Two slot sensors tell a slide's drive that the carriage has left its 200 mm travel. This part hangs on the carriage and trips them.

Datum: middle of the carriage's length, its underside, and its vertical side face, with the carriage at the start of travel.
- Two M3 threads in the side face, at x = 0, 6 and 16 mm above the underside. The carriage is 22 mm thick.
- The sensors' beams are at x = -8.5 and x = 213.
- Each slot opens upward, from 46 to 37 mm below the underside. It spans from 1.5 mm inside the side face's plane to 2.8 mm outside it.
- Each sensor must trip 1 mm beyond its end of travel.
- No load but its own weight, at up to 500 mm/s.
- 120 a year, in dry factory air.

The slots lie almost in the plane of the carriage's side face, so a flat strip screwed to that face drops into them without a bend. I laser-cut it from 1 mm DC01 and zinc it. In the 4.3 mm slot it has 1.5 mm on one side and 1.8 mm on the other.

The strip is 12 mm wide and 66 mm long, starting flush with the carriage's top. Its end reaches 44 mm below the underside: 7 mm into the slot and 2 mm off the floor.

The blade's two edges set the trip points. The rear one is at -8.5 + 1 = -7.5 mm, the front one at 213 - 200 - 1 = 12 mm. So the lowest 8 mm widen to 19.5 mm, unevenly about the strip. Two 3.4 mm holes, one above the other, keep it from turning once their screws are tight. Until then 0.2 mm of play each way, in holes only 10 mm apart, lets the blade swing about 0.2 + 46 x 0.4 / 10 = 2 mm to either side, and a sensor could trip inside the travel. So the strip's long edge must be set with a square off the carriage's top before the screws are tightened; that leaves the trip points within about 0.2 mm.

The part in CadQuery (millimetres):

```python
"""Sensor flag, drawn lying flat: y runs up from the carriage's underside, z out from its side face.

CARRIAGE_X and SENSOR_X are counted from a zero on the slide's bed; their difference gives the beams' x from the carriage's middle.
"""

import cadquery as cq

CLEAR = {2.5: 2.9, 3: 3.4, 4: 4.5, 5: 5.5, 6: 6.6, 8: 9}


def both(half, middle=0):
    return middle - half, middle + half


CARRIAGE_X = -34
CARRIAGE_T = 22
SLIDE_RANGE = (0, 200)
LIMIT_BEYOND = 1
SENSOR_X = (-42.5, 179)
FLAG_W, FLAG_T = 12, 1
FLAG_L, FLAG_BLADE_H, FLAG_SCREW_Z = 66, 8, (6, 16)
FLAG_BLADE_X = [x - CARRIAGE_X - travel - more for x, travel, more in zip(SENSOR_X, SLIDE_RANGE, both(LIMIT_BEYOND))]

(left, right), (rear, front), foot = both(FLAG_W / 2), FLAG_BLADE_X, CARRIAGE_T - FLAG_L
neck = foot + FLAG_BLADE_H
outline = [(left, CARRIAGE_T), (left, neck), (rear, neck), (rear, foot), (front, foot), (front, neck), (right, neck), (right, CARRIAGE_T)]
flag = (
    cq.Workplane("XY")
    .polyline(outline)
    .close()
    .extrude(FLAG_T)
    .edges("|Z")
    .fillet(0.5)
    .faces(">Z")
    .workplane(origin=(0, 0, 0))
    .pushPoints([(0, z) for z in FLAG_SCREW_Z])
    .hole(CLEAR[3])
)

result = flag
```
